A spring catch inside the right wall of a power unit holds it in its shelf bay. x from the case's centreline, y back from the bay's face, z from the handle's mid-height.
- Case wall x 51.7 to 52.5, with a window at y 3.3–16, z −0.5 to 6.4.
- Mounting pad at x 50.4, with two 2 mm rivets at y 76 and 90, z 0.
- The bay's wall starts 0 to 1 mm outside the case. Its slot runs y 3.5–16, z 0.7–6.7. Engage by at least 2 mm, reach at most 4 outside the case, and give way when pushed in.
- A handle bar of 2 diameter rests outside the spring at x 52.2, y −6.4 and swings to x 46.9, y −5.3. The catch must then be wholly inside the case, and spring back afterwards.
- Hinge blocks above and below, from z ±8.3; fan up to x 45.3.
- 200,000 a year.

The catch needs a long soft spring and a stiff tooth, and one strip can be both. I stamp it from 0.8 stainless 301, 15 wide, running from the rivets to y −7.7 so that the bar can hook it. A jog of 10 degrees brings it out to the bar, bent 4 degrees further than it sits for preload.

The tongue is a wing folded up at 45 degrees along the leaf, with a radius of 3.2, four times the thickness. Its front edge at y 4 is square, so the bay loads it in the plane of the sheet. The rear edge slopes from y 5.5 at the tip to 15 at the root and rides in over the bay's wall. It stands 3.5 outside the case, so 2.5 engages at the widest gap.

With 4.5 of preload and 5.3 of travel it sees 3 × 190,000 × 9.8 × 0.4 / 79² = 360 MPa, or 420 beside a rivet hole.

The model, in CadQuery:

```python
"""Latch."""

import math
import cadquery as cq

W = 105
T = 0.8  # sheet of base and cover
RELIEF = 1
PIVOT_X = 49
CAM_R, CAM_ANGLE, CAM_D = 3.8, 33, 2  # the bar that draws the latch in
CAM_X = PIVOT_X + CAM_R * math.cos(math.radians(CAM_ANGLE))
LEAF_T, LEAF_R, LEAF_H = 0.8, 3.2, 15
LEAF_X = CAM_X - CAM_D / 2 - LEAF_T / 2
LEAF_Y = (-7.7, 94)
SEAT_H = 1.3
SEAT_Y = 83
RIVET_D, RIVET_Y = 2, (SEAT_Y - 7, SEAT_Y + 7)
ROOT_X = W / 2 - T - SEAT_H - LEAF_T / 2
JOG_Y = 58
JOG_ANGLE = 10
JOG_L = (LEAF_X - ROOT_X) / math.tan(math.radians(JOG_ANGLE))
CATCH_Y, RAMP_Y = 4, (5.5, 15)  # the tongue is a wing folded along the leaf: its front edge is square, its rear edge a ramp
TONGUE_Z, TONGUE_ROOT, TONGUE_ANGLE, TONGUE_OUT = 0.5, 2, 45, 3.5
TONGUE_BEND = (LEAF_R + LEAF_T / 2) * math.tan(math.radians(TONGUE_ANGLE / 2))
TONGUE_L = (W / 2 + TONGUE_OUT - LEAF_X - LEAF_T / 2 * math.cos(math.radians(TONGUE_ANGLE))) / math.sin(math.radians(TONGUE_ANGLE))


def bend(sheet, inside, outside):
    """Round the sharp bend of a sheet, given a point on its inner and its outer edge."""
    return (
        sheet.edges(cq.selectors.NearestToPointSelector(inside)).fillet(LEAF_R)
        .edges(cq.selectors.NearestToPointSelector(outside)).fillet(LEAF_R + LEAF_T)
    )


# leaf, with its jog
h = LEAF_T / 2
k = h * math.tan(math.radians(JOG_ANGLE / 2))
root_in, root_out = (ROOT_X + h, JOG_Y + JOG_L + k), (ROOT_X - h, JOG_Y + JOG_L - k)
leaf_in, leaf_out = (LEAF_X - h, JOG_Y - k), (LEAF_X + h, JOG_Y + k)
latch = (
    cq.Workplane("XY", origin=(0, 0, -LEAF_H / 2))
    .polyline([
        (ROOT_X + h, LEAF_Y[1]), root_in, leaf_out, (LEAF_X + h, LEAF_Y[0]),
        (LEAF_X - h, LEAF_Y[0]), leaf_in, root_out, (ROOT_X - h, LEAF_Y[1]),
    ])
    .close()
    .extrude(LEAF_H)
)
latch = bend(latch, (*root_in, 0), (*root_out, 0))
latch = bend(latch, (*leaf_in, 0), (*leaf_out, 0))

# window around the tongue, and rivet holes
openings = (
    cq.Workplane("YZ", origin=(W / 2, 0, 0))
    .moveTo(CATCH_Y - RELIEF, TONGUE_Z - TONGUE_ROOT)
    .rect(RAMP_Y[1] - CATCH_Y + 2 * RELIEF, LEAF_H - TONGUE_Z + TONGUE_ROOT, centered=False)
    .extrude(-5)
)
rivets = (
    cq.Workplane("YZ", origin=(W / 2, 0, 0))
    .pushPoints([(y, 0) for y in RIVET_Y])
    .circle(RIVET_D / 2 + 0.05)
    .extrude(-5)
)
latch = latch.cut(openings).cut(rivets)

# tongue
s, c = math.sin(math.radians(TONGUE_ANGLE)), math.cos(math.radians(TONGUE_ANGLE))
k = h * math.tan(math.radians(TONGUE_ANGLE / 2))
tip_x, tip_z = LEAF_X + TONGUE_L * s, TONGUE_Z + TONGUE_L * c
mid_y = (CATCH_Y + RAMP_Y[1]) / 2
tongue = (
    cq.Workplane("XZ", origin=(0, CATCH_Y, 0))
    .polyline([
        (LEAF_X + h, TONGUE_Z - TONGUE_ROOT),
        (LEAF_X + h, TONGUE_Z - k),
        (tip_x + h * c, tip_z - h * s),
        (tip_x - h * c, tip_z + h * s),
        (LEAF_X - h, TONGUE_Z + k),
        (LEAF_X - h, TONGUE_Z - TONGUE_ROOT),
    ])
    .close()
    .extrude(CATCH_Y - RAMP_Y[1])
)
tongue = bend(tongue, (LEAF_X + h, mid_y, TONGUE_Z - k), (LEAF_X - h, mid_y, TONGUE_Z + k))

wing = cq.Plane(origin=(LEAF_X, 0, TONGUE_Z), xDir=(s, 0, c), normal=(-c, 0, s))
ramp = (
    cq.Workplane(wing)
    .workplane(offset=-LEAF_T)
    .polyline([(TONGUE_L, RAMP_Y[0]), (TONGUE_L, RAMP_Y[1]), (TONGUE_BEND, RAMP_Y[1])])
    .close()
    .extrude(2 * LEAF_T)
)

result = latch.union(tongue).cut(ramp)
```
